- What the rider's hand holds on a kick scooter's bar, one on each side.
- Handle tube: aluminium, 22 mm outside. Distances run from the scooter's middle. The bar's cross sleeve covers the tube up to 35 mm, and the tube ends at 170 mm.
- Pulled out, the handle parks beside the column's 32 mm tube, with 36 mm between their axes.
- An end plug, 37 mm across, caps the tube at 170 mm.
- Hands pull, push and twist on it, with up to 125 N a side.
- Used in rain and frost, with and without gloves, and it should take some buzz out of the bar.
- The line fits it by hand.
- 40,000 a year.

Cold hands and buzz call for a soft, insulating sleeve, so the grip is foam, moulded in a split mould round a mandrel. Its wall is 5.8 mm at the thinnest place.

It is 118 mm long, to take a gloved hand, and starts 17 mm outside the sleeve.

The barrel swells from 33 mm at its ends to 37 mm in the middle, to fill the palm. A 24 mm long collar at each end, 37 mm across inside and 38 mm outside, helps to keep the hand from sliding sideways. Only 70 mm lies between the two, less than a hand's breadth of about 85 mm, so the two outer fingers lie across the collars' steps, 2 mm high inside and 2.5 mm outside, and the middle ones stay clear of them. The outer collar stands 0.5 mm outside the end plug's rim, and still clears the column's tube by 1 mm when the handle is parked.

The bore is 21.4 mm on a 22 mm tube, so the foam grips by its own stretch, and a worn one can be pulled off. There is no glue, which leaves a weakness: a hard twist in the wet may turn it. That is to be tested.

CAD program (FreeCAD, mm):

```python
"""Grip. Its inner end, 52 mm from the scooter's middle, lies at z = 0, and z points outward."""

import FreeCAD as App
import Part
from FreeCAD import Vector

HANDLE_D = 22
GRIP_FROM, GRIP_TO, GRIP_COLLAR, GRIP_D, GRIP_WAIST = 52, 170, 24, 37, 33
GRIP_BORE = HANDLE_D - 0.6

r, w, length = GRIP_D / 2, GRIP_WAIST / 2, GRIP_TO - GRIP_FROM
collar_edges = (GRIP_COLLAR - 2, length - GRIP_COLLAR + 2)

inner_end = Part.makePolygon([
    Vector(GRIP_BORE / 2, 0, 0),
    Vector(r, 0, 0),
    Vector(r, 0, GRIP_COLLAR - 2),
    Vector(w, 0, GRIP_COLLAR),
])
waist = Part.Arc(
    Vector(w, 0, GRIP_COLLAR),
    Vector(r, 0, length / 2),
    Vector(w, 0, length - GRIP_COLLAR),
).toShape()
outer_end = Part.makePolygon([
    Vector(w, 0, length - GRIP_COLLAR),
    Vector(r + 0.5, 0, length - GRIP_COLLAR + 2),
    Vector(r + 0.5, 0, length),
    Vector(GRIP_BORE / 2, 0, length),
    Vector(GRIP_BORE / 2, 0, 0),
])
profile = Part.Face(Part.Wire(inner_end.Edges + [waist] + outer_end.Edges))
grip = profile.revolve(Vector(0, 0, 0), Vector(0, 0, 1), 360)

grip = grip.makeFillet(2, [e for e in grip.Edges if any(abs(e.CenterOfMass.z - z) < 0.01 for z in collar_edges)])
bottom = min(grip.Faces, key=lambda f: f.CenterOfMass.z)
grip = grip.makeFillet(3, [max(bottom.Edges, key=lambda e: e.Curve.Radius)])
top = max(grip.Faces, key=lambda f: f.CenterOfMass.z)
grip = grip.makeFillet(1.5, [max(top.Edges, key=lambda e: e.Curve.Radius)])

result = grip
Part.show(result)
```
